- Job: side wall of a tracked robot's hull. It carries one track and one drive.
- Datum: y = 0 midway between the axles, rear positive; z = 0 at the floor.
- Welded to a 3.04 mm steel floor sheet. The sheet's outside runs from (-388, 164) down to (-388, 65), then (-361, 38), (255, 38) and up; outer bend radius 6.
- Drive: a 62 mm round nose at (-325, 90), with four M8 bolts on an 80 mm circle, at 45°.
- Track frame: four 25 mm bosses for M10 at (-213, 56), (-115, 84), (85, 84), (213, 56).
- Decks of 3.04 mm sheet: underside at z 205; at the nose the top slopes from (-361, 208) to (-392, 167). Sealed with foam 4 mm wide and 4.76 thick. M6 points at z 190; y -335, -200, -140, 40, 220.
- Worst load: 1.9 kN on one track, 58 mm outboard.
- Wet and muddy. 100 a year.

The wall needs accurate holes for drive and track in one piece, and it must weld to a steel floor. Laser-cut S235 plate does both without a tool.

I take 4.76 mm. The foam on the top edge is 4 mm wide, so 3 mm sheet would not carry it. The track's 1.9 kN × 58 mm = 110 N m, shared by four bosses of 12.5 mm radius, pulls each M10 with about 2.2 kN.

The outline follows the floor sheet and the deck's slope, with 6 mm corners to match the floor's bends. The top edge stops at z 201.4. That leaves 3.5 mm under the deck and squeezes the foam by a quarter.

The drive hole is 62.3 mm, so the nose locates the drive, and its four bolt holes are 9 mm. The M10 holes are 12.5 mm and the M6 holes 8 mm, for the collars of weld nuts. The frame and decks can then be bolted from outside, with no spanner in the hull.

The part in build123d (millimetres):

```python
"""Hull side, drawn flat: X is the brief's y and Y is its z; Z = 0 is the middle of the plate's thickness."""

from build123d import *

Z = Vector(0, 0, 1)
SIDES = (-1, 1)
SHEET = 3.04
PLATE = 4.76
CLEAR = {3: 3.4, 4: 4.5, 5: 5.5, 6: 6.6, 8: 9, 10: 11}
WELD_NUT = {6: (8, 0.9), 10: (12.5, 1.15)}  # DIN 929: the pilot collar, which is also the hole, and its height
AXLE_Z = 90
WHEELBASE = 650
DRIVE_Y = -WHEELBASE / 2
FRAME_BOSSES = ((-213, 56), (-115, 84), (85, 84), (213, 56))
HULL_REAR = 255
HULL_NOSE = -388
HULL_FLOOR = 38
NOSE_CUT = 27
NOSE_TOP = 164
DECK_TOP = 208
LEDGE_TOP_Y = -361
DECK_UNDER = DECK_TOP - SHEET
SKIRT_SCREWS = (-335, -200, -140, 40, 220)
SKIRT_SCREW_Z = 190
HULL_TOP = DECK_UNDER - SHEET - 0.5
NOSE_EDGE = ((HULL_NOSE, NOSE_TOP - 2.6), (LEDGE_TOP_Y + 3.3, HULL_TOP))  # as far under the ledge as the top edge is under the deck
HULL_SEAL = (4, 4.76)  # width and free height
NOSE_D = 62
DRIVE_PCD = 80
DRIVE_HOLES = [(a * DRIVE_PCD / 8**0.5, b * DRIVE_PCD / 8**0.5) for a in SIDES for b in SIDES]


def outline(*corners, on=Plane.XY):
    """A polygon; a third number rounds that corner."""
    with BuildSketch(on) as sketch:
        Polygon(*[c[:2] for c in corners], align=None)
        for x, y, r in (c for c in corners if len(c) == 3):
            fillet(sketch.vertices().sort_by_distance((x, y, 0))[0], r)
    return sketch.sketch


def boss(starts, way, d, length, mode=Mode.ADD):
    with Locations([Plane(start, z_dir=way) for start in starts]):
        Cylinder(d / 2, length, align=(Align.CENTER, Align.CENTER, Align.MIN), mode=mode)


def bore(starts, way, d, depth):
    boss(starts, way, d, depth, Mode.SUBTRACT)


def pierce(middles, way, d, length=60):
    bore([Vector(m) - way * (length / 2) for m in middles], way, d, length)


with BuildPart() as p:
    extrude(outline((HULL_NOSE + NOSE_CUT, HULL_FLOOR, 6), (HULL_REAR, HULL_FLOOR, 6), (HULL_REAR, HULL_TOP), (*NOSE_EDGE[1], HULL_SEAL[1]), NOSE_EDGE[0], (HULL_NOSE, HULL_FLOOR + NOSE_CUT, 6)), PLATE / 2, both=True)
    pierce([(DRIVE_Y, AXLE_Z)], Z, NOSE_D + 0.3)
    pierce([(DRIVE_Y + a, AXLE_Z + b) for a, b in DRIVE_HOLES], Z, CLEAR[8])
    pierce(FRAME_BOSSES, Z, WELD_NUT[10][0])
    pierce([(y, SKIRT_SCREW_Z) for y in SKIRT_SCREWS], Z, WELD_NUT[6][0])

result = p.part
```
